Two air-intake windows in the nose of a car-shaped toy drone need a mesh behind them that looks like bright metal. The same piece serves left and right.

- Seat: the flat inner face of the nose wall.
- Window on that face: 5.8 mm high, 14.1 mm long at the foot and 12.6 mm at the top; the inboard end is upright.
- The wall ends about 1.2 mm below the window's foot.
- Another wall stands 0.45 mm behind the seat, over most of the window's height.
- No load beyond handling during assembly; dry indoor and outdoor use.
- It must look like a honeycomb from arm's length.
- 200,000 a year.

With 0.45 mm between the two walls, a moulded mesh would be hard to fill. Sheet of 0.3 mm fits and leaves 0.15 mm for glue and flatness. Aluminium 5052-H32 is bright without plating, and at 200,000 a year a progressive die suits it.

The panel is a plain rectangle, 14.8 x 7.0 mm with 0.5 mm corners, symmetric so that one die serves both sides. It covers the window's height with 1.2 mm to spare in all. At the foot it has only 0.7 mm to spare in length, so it must be placed with care.

The holes are hexagons, 1.1 mm across flats, in four staggered rows at 1.6 mm pitch. That leaves webs of 0.5 mm, wider than the sheet is thick, which a punch can cut cleanly. Hole corners have a 0.15 mm radius to spare the punches' edges.

The model, in FreeCAD:

```python
"""Side grille."""

import math
import FreeCAD as App
import Part
from FreeCAD import Vector

GRILLE_T, GRILLE_HOLE, GRILLE_PITCH = 0.3, 1.1, 1.6  # hexagons, across their flats; the webs are wide enough to punch
GRILLE_HOLE_R = 0.15
GRILLE_CORNER = 0.5
SIDE_GRILLE = (14.8, 7.0)


def outline(*corners):
    """A face on XY through corners (x, y, radius), given anticlockwise."""
    arcs = []
    for before, corner, after in zip(corners[-1:] + corners[:-1], corners, corners[1:] + corners[:1]):
        p = Vector(*corner[:2])
        a, b = (Vector(*before[:2]) - p).normalize(), (Vector(*after[:2]) - p).normalize()
        half = a.getAngle(b) / 2
        run = corner[2] / math.tan(half)
        middle = p + (a + b).normalize() * (corner[2] * (1 / math.sin(half) - 1))
        arcs.append((p + a * run, middle, p + b * run))
    edges = []
    for arc, following in zip(arcs, arcs[1:] + arcs[:1]):
        edges.append(Part.Arc(*arc).toShape())
        edges.append(Part.LineSegment(arc[2], following[0]).toShape())
    return Part.Face(Part.Wire(edges))


def polar(r, bearing):
    """A point at a bearing from +y toward +x."""
    return r * math.sin(math.radians(bearing)), r * math.cos(math.radians(bearing))


def grille_holes(size):
    """Staggered rows of holes, symmetric about the panel's middle."""
    rise, rim = GRILLE_PITCH * math.sqrt(3) / 2, GRILLE_HOLE / 2 + 1.5 * GRILLE_T
    rows = int((size[1] - 2 * rim) / rise) + 1
    spots = [((k + row % 2 / 2) * GRILLE_PITCH, (row - (rows - 1) / 2) * rise) for row in range(rows) for k in range(-9, 9)]
    return [(x, y) for x, y in spots if abs(x) <= size[0] / 2 - rim]


def grille_hole():
    """The corners of one hexagon, with their radius."""
    return [(*polar(GRILLE_HOLE / math.sqrt(3), -60 * k), GRILLE_HOLE_R) for k in range(6)]


size = SIDE_GRILLE

x, y = size[0] / 2, size[1] / 2
panel = outline(
    (-x, -y, GRILLE_CORNER),
    (x, -y, GRILLE_CORNER),
    (x, y, GRILLE_CORNER),
    (-x, y, GRILLE_CORNER),
).extrude(Vector(0, 0, GRILLE_T))
hole = outline(*grille_hole()).extrude(Vector(0, 0, GRILLE_T))

result = panel.cut([hole.translated(Vector(*spot)) for spot in grille_holes(size)])
Part.show(result)
```
